When an inverter is shaken in a van, with knocks of 10 g, the square edges of a choke's ferrite core could rub through the jacket of its litz wire, which alone insulates the high-voltage bus from the earthed core; this part goes round the finished coil to prevent that. About the coil's axis, the wire's outside is 27.5 × 40 mm with corners of 7.7 mm radius, the bobbin's flanges are 23.5 mm apart, and the core's outer legs, 25 mm deep, stand 14.3 mm to either side along the coil's whole length. The core is slid on afterwards, and 120,000 chokes are made a year.

Only a thin layer fits here: between wire and core there is 14.3 − 13.75 = 0.55 mm a side. The barrier takes 0.3 mm of it and leaves 0.25 mm, so the core still slides on without scraping.

It is made of layers of insulating film, wound directly on the coil. Film is smooth and tough for its thickness, and winding it in place makes it follow the coil's rounded corners, with no separate sleeve to push over the wire. The voltage is held by the wire's own jacket, so the film has only to resist rubbing.

It fills the full 23.5 mm between the flanges, because the core's edges run past the coil from end to end. It also goes all the way round, although the legs face only two sides, since a closed wrap holds itself on. Outside it measures 28.1 × 40.6 mm.

The model, in build123d:

```python
"""Tank barrier."""

from typing import NamedTuple
from build123d import *

class ECore(NamedTuple):
    long: float
    deep: float
    high: float
    leg: float
    window: float  # between the outer legs
    window_high: float
    wall: float  # of the bobbin
    play: float  # round the leg, which strays 1 % in firing
    apron: float = 0  # of the flanges, beyond the windings


E40 = ECore(40.6, 25, 19, 12.5, 28.6, 13, 1.1, 0.2)
FLANGE_PLAY = 0.15
BOBBIN_R = 1.5
BOBBIN_ROOT_R = 0.4
TANK_WIRE_D = 3.1
TANK_TAPE_T = 0.3
TANK_BUILD = 2 * TANK_WIRE_D  # two layers of triple-insulated litz; five turns of a helix take 18.6 of the bobbin's 23.5


def wrap(size, r, build, length):
    """A rectangular tube along z, about the origin: a winding or a layer of insulation."""
    with BuildPart() as tube:
        with BuildSketch():
            RectangleRounded(*plus(size, 2 * build), r + build)
            RectangleRounded(*size, r, mode=Mode.SUBTRACT)
        extrude(amount=length / 2, both=True)
    return tube.part


def plus(size, more):
    return tuple(side + more for side in size)


def bobbin_sizes(core):
    """The bore at its waist, the tube's outside, and the length between the flanges."""
    bore = plus((core.leg, core.deep), 2 * core.play)
    return bore, plus(bore, 2 * core.wall), 2 * (core.window_high - core.wall - FLANGE_PLAY)


core = E40
under = TANK_BUILD
build = TANK_TAPE_T
length = None

_, tube, room = bobbin_sizes(core)
with BuildPart() as wound:
    add(wrap(plus(tube, 2 * under), BOBBIN_R + under, build, length or room))
    if not under:
        fillet([edge for face in wound.faces().filter_by(Plane.XY) for edge in face.inner_wires()[0].edges()], BOBBIN_ROOT_R)

result = wound.part
```
